People open the cupboard doors and ash drawer of a grill cart by this grip, which spans two posts. Measured from its middle, the posts' screw axes are 120 mm to each side. Each post has a round socket facing the other, 17.5 mm wide at the mouth and narrowing to 16.2 mm at its floor; the two floors are 255 mm apart. An M6 screw comes up through each post, square to the grip, and ends 2 to 3 mm short of the grip's axis. A hand pulls with up to 100 N. The grip stays outdoors and must keep its looks without paint. There are three on each cart, 60,000 a year.

A stock tube fits the sockets without any forming. I use 304 stainless, 16 mm outside with a 0.8 mm wall, sawn, drilled and brushed; it needs no coating that hands could wear off.

The length is 254.5 mm, which leaves 0.5 mm between the socket floors, so the posts can be drawn down without the bar jamming. Near each end a 6.1 mm hole goes through one wall only. The posts' M6 screws enter these holes and pin the bar, so it can neither turn nor slide. About 4 mm of metal remains between hole and end.

For bending, 100 N at the middle of a 240 mm span gives 6 Nm. With a section modulus of 138 mm³ that is 43 MPa, far below the steel's yield.

The part in CadQuery (millimetres):

```python
"""Handle bar, along +Z from one end at z = 0; its middle is at z = 127.25. +X faces the posts' feet."""

import cadquery as cq

SIDES = (-1, 1)
THIN = 0.8
HANDLE_D = 16
HANDLE_SPAN = 240
POST_SOCKET = 7.5
BAR_HOLE = 6.1  # the posts' screws run on into the bar and pin it


def tube(d, wall, length):
    return cq.Workplane("XY").circle(d / 2).circle(d / 2 - wall).extrude(length)


def bar_length(span):
    return span + 2 * POST_SOCKET - 0.5


def bar_holes(span):
    return [(0, (bar_length(span) + s * span) / 2) for s in SIDES]


span = HANDLE_SPAN

# the holes go through the +X wall only
pin_holes = (
    cq.Workplane("YZ")
    .pushPoints(bar_holes(span))
    .circle(BAR_HOLE / 2)
    .extrude(HANDLE_D)
)

handle_bar = tube(HANDLE_D, THIN, bar_length(span)).cut(pin_holes)

result = handle_bar
```
